Flat plates on a drone hang under, or stand on, two 8 mm tubes. This piece joins plate and tube, twelve times per aircraft, which makes 36,000 a year. The tube runs through a rubber grommet whose groove is 12 mm in diameter and 3 mm wide, between lips of 13.8 mm.

Measured from the tube's axis, the plate, or a spacer on it, begins 23 mm away and parallel to the tube, with a 3.2 mm hole for an M3 screw square above or below the axis. A hard landing can push or pull with up to 40 N between plate and tube. The screw gets undone for repairs, so its thread has to last. A second grommet may sit only 7.5 mm further along the tube; its plate then lies on the tube's other side.

I need a ring for the grommet and a stem to the plate. At 36,000 a year both come from one mould, in PA6-GF30.

The ring is 3 mm thick, to fill the groove, with a 12 mm hole and an outside of 17 mm, which leaves a 2.5 mm wall. The round part of the stem starts 7.4 mm from the axis, 0.5 mm clear of the grommet's lip. A flat web of the ring's thickness runs beside the stem to the foot and narrows from 12 to 10 mm.

The stem is 7.6 mm across. A brass M3 insert in its end gives a thread that outlasts one cut in nylon, with a 1.8 mm wall round its hole. A slide forms that hole and a narrower core behind it, so the thick stem doesn't sink as it cools. The mould parts in the ring's middle plane.

The model, in build123d:

```python
"""Rail mount. A ring for a grommet on a stem that points along +y."""

from build123d import *

MOUNT_DROP = 23
INSERT_L = 4  # length of the heat-set M3 insert; its hole is 4 mm across, and its knurl 0.5 larger
GROMMET_HOLE = 12
GROMMET_D = 13.8
MOUNT_T = 3
MOUNT_RING_D = 17
MOUNT_STEM_D = 7.6
MOUNT_FOOT = 10


def figure(points, plane=Plane.XZ, corner=0):
    """A closed outline on a plane; on XZ it is the half section (radius, z) of a round piece."""
    area = sum(a[0] * b[1] - a[1] * b[0] for a, b in zip(points, [*points[1:], points[0]]))
    with BuildSketch(plane) as sketch:
        Polygon(*(points if area > 0 else points[::-1]), align=None)
        if corner:
            fillet(sketch.vertices(), corner)
    return sketch.sketch


neck = GROMMET_D / 2 + 0.5
with BuildPart() as mount:
    with BuildSketch():
        Circle(MOUNT_RING_D / 2)
        Polygon((-GROMMET_HOLE / 2, 0), (GROMMET_HOLE / 2, 0), (MOUNT_FOOT / 2, MOUNT_DROP), (-MOUNT_FOOT / 2, MOUNT_DROP), align=None)
        Circle(GROMMET_HOLE / 2, mode=Mode.SUBTRACT)
    extrude(amount=MOUNT_T / 2, both=True)
    revolve(figure([(0, neck), (1, neck), (MOUNT_STEM_D / 2, neck + 4), (MOUNT_STEM_D / 2, MOUNT_DROP), (0, MOUNT_DROP)], Plane.XY), Axis.Y)
    seat = MOUNT_DROP - INSERT_L - 1
    revolve(figure([(0, neck + 4), (1.5, neck + 4), (1.65, seat), (2, seat), (2, MOUNT_DROP), (0, MOUNT_DROP)], Plane.XY), Axis.Y, mode=Mode.SUBTRACT)

result = mount.part
```
